A busway riser hangs by friction between two of these, one on each side of its housing. Each rests on two springs. Datum: x outward from the housing's side, y from the middle of that side, z up from the face that rests on the springs.

The housing's side is flat to y = ±97. Two M5 bolts along x, at y = ±108, clamp the part to it with 2.5 kN each; their height is yours to choose. A shallower housing, with bolts at y = ±80, must fit as well. The springs push up with 234 N each through 30 mm washers, round M10 studs at x = 21.5, y = ±125. The studs may be 5 mm out along y, and the part slides 17 mm along them. Their tops reach z = 38. Keep within y = ±170. It's a dry indoor shaft, and 3,000 are needed a year.

The part turns a push from below into a grip on a vertical face, so it is an angle: a 46 mm foot on the springs and a 100 mm upright against the housing. A 24 mm lip along the top stiffens the upright and stays well above the studs.

It is laser-cut from 3 mm S355 and bent. The inner radius equals the thickness, so it takes the cold-forming grade. At the foot's bend, 234 N on a 15.5 mm lever over the washer's 30 mm gives 81 MPa.

The springs also try to tilt the upright: 468 N × 21.5 mm. With the bolts at z = 81, 13 mm below the top of the flat, that takes 0.8 kN of the 5 kN clamp.

A second pair of bolt slots, at z = 21, suits the shallower housing. The foot's slots are 26 × 12 mm, long in y for the studs' error. Zinc plating is enough indoors.

The model, in FreeCAD:

```python
"""Bracket."""

import FreeCAD as App
import Part
from FreeCAD import Vector

WIDTH = 115
COVER_WALL = 2
STEEL = 3
BEND_RADIUS = 3
STUD_X = 81
STUD_Y = 125
BRACKET_X = WIDTH / 2 + COVER_WALL
BRACKET_LENGTH, BRACKET_HEIGHT, BRACKET_FOOT, BRACKET_LIP = 300, 100, 46, 24
SHOULDER_HEIGHT, LIP_ROOT, LIP_TIP = 50, 115, 95  # where the slanted ends begin; half lengths of the lip
FOOT_SLOT_LENGTH = 26
FOOT_SLOT_WIDTH = 12
HOOK_SLOTS, HOOK_SLOT_LENGTH, HOOK_SLOT_WIDTH = [(89.5, 21), (98, 81)], 30, 6  # the lower slots suit a shallower section

X, Y, Z = Vector(1, 0, 0), Vector(0, 1, 0), Vector(0, 0, 1)


def polygon(points):
    """A flat face with the given corners."""
    return Part.Face(Part.makePolygon(points + points[:1]))


def folded_section(height, foot, lip):
    """A C of the hanger's sheet: the back on the z axis, foot and lip toward +x."""
    points = [(0, 0), (foot, 0), (foot, STEEL), (STEEL, STEEL), (STEEL, height - STEEL),
              (lip, height - STEEL), (lip, height), (0, height)]
    return polygon([Vector(x, 0, z) for x, z in points])


def slot(centre, normal, length, width, depth):
    """A round-ended slot, long in y, cut from its centre along the normal."""
    radius = width / 2
    reach = Y * (length / 2 - radius)
    side = normal.cross(Y) * radius
    a, b = centre - reach, centre + reach
    outline = [
        Part.LineSegment(a - side, b - side),
        Part.Arc(b - side, b + Y * radius, b + side),
        Part.LineSegment(b + side, a + side),
        Part.Arc(a + side, a - Y * radius, a - side),
    ]
    return Part.Face(Part.Wire([edge.toShape() for edge in outline])).extrude(normal * depth)


bend, end = BEND_RADIUS + STEEL, BRACKET_LENGTH / 2

bracket = folded_section(BRACKET_HEIGHT, BRACKET_FOOT, BRACKET_LIP).extrude(Y * end)
for x, radius in [(STEEL, BEND_RADIUS), (0, bend)]:
    folds = [e for e in bracket.Edges
             if abs(e.BoundBox.YLength - end) < 0.01 and abs(e.CenterOfMass.x - x) < 0.01]
    bracket = bracket.makeFillet(radius, folds)

# slanted end of the upright, and slots for the M5 bolts at two heights
upright_end = polygon([
    Vector(0, end, SHOULDER_HEIGHT),
    Vector(0, end, BRACKET_HEIGHT),
    Vector(0, LIP_ROOT, BRACKET_HEIGHT),
    Vector(0, LIP_ROOT, BRACKET_HEIGHT - bend),
]).extrude(X * BRACKET_LIP)
hook_slots = [slot(Vector(0, y, z), X, HOOK_SLOT_LENGTH, HOOK_SLOT_WIDTH, BRACKET_LIP) for y, z in HOOK_SLOTS]

# slanted end of the lip
lip_end = polygon([
    Vector(bend, LIP_ROOT, BRACKET_HEIGHT),
    Vector(BRACKET_LIP, LIP_TIP, BRACKET_HEIGHT),
    Vector(BRACKET_LIP, LIP_ROOT, BRACKET_HEIGHT),
]).extrude(Z * -STEEL)

foot_slot = slot(Vector(STUD_X - BRACKET_X, STUD_Y, 0), Z, FOOT_SLOT_LENGTH, FOOT_SLOT_WIDTH, STEEL)

for cutter in [upright_end, *hook_slots, lip_end, foot_slot]:
    bracket = bracket.cut(cutter)

result = bracket.fuse(bracket.mirror(Vector(0, 0, 0), Y)).removeSplitter()
Part.show(result)
```
